Please design the piece that keeps a pair of ball bearings in their bore at the lower end of a lift screw.

The bearings are 19 mm outside and lie flush with the mouth of the bore, which faces down. Their inner rings are 10.2 mm across. A lock nut, 10 mm across flats and 5 mm high, sits against the lower inner ring and turns with the screw. The aluminium block round the bore is 26 mm wide and reaches 13 mm ahead of the axis. It has four M3 threads on a 19 mm square about the axis.

When a needle sticks, the screw pushes the bearings out of the bore with 50 N, and 100 N at stall. A coupling begins 12 mm below the mouth. The place is indoors, with some damp air. One per machine, 150 a year.

Only the bearing's outer ring may be touched, since the inner ring and the lock nut turn. A flat plate with a 16 mm hole covers 1.5 mm of the outer ring all round. The nut is 11.5 mm over its corners, so it turns inside the hole with 2.2 mm to spare, and the plate adds no height beyond the nut.

Thickness is 2 mm. At stall each screw takes 25 N, about 4.7 mm from where the ring presses: 25 × 4.7 / 4.4 = 27 MPa on the 6.6 mm that the hole leaves of a 10 mm wide corner. Steel DC01 carries that easily.

The outline is a 26 mm square with 3 mm corners, matching the block and leaving room for button heads. It is laser-cut in one pass with four 3.4 mm holes, tumbled to remove burrs that could get into a bearing, and zinc plated.

The model, in CadQuery:

```python
"""Bearing retainer."""

import cadquery as cq


def grid(xs, ys):
    return [(x, y) for x in xs for y in ys]


def square(pitch, x=0):
    return grid((x - pitch / 2, x + pitch / 2), (-pitch / 2, pitch / 2))


CLEAR = {3: 3.4, 4: 4.5, 5: 5.5, 6: 6.6}
support_boss = 26
retainer_t, retainer_hole = 2, 16
retainer_screws = square(19)

retainer = (
    cq.Workplane("XY")
    .rect(support_boss, support_boss)
    .extrude(retainer_t)
    .edges("|Z")
    .fillet(3)
)
retainer = retainer.cut(
    cq.Workplane("XY").circle(retainer_hole / 2).extrude(retainer_t)
)
retainer = retainer.cut(
    cq.Workplane("XY")
    .pushPoints(retainer_screws)
    .circle(CLEAR[3] / 2)
    .extrude(retainer_t)
)

result = retainer
```
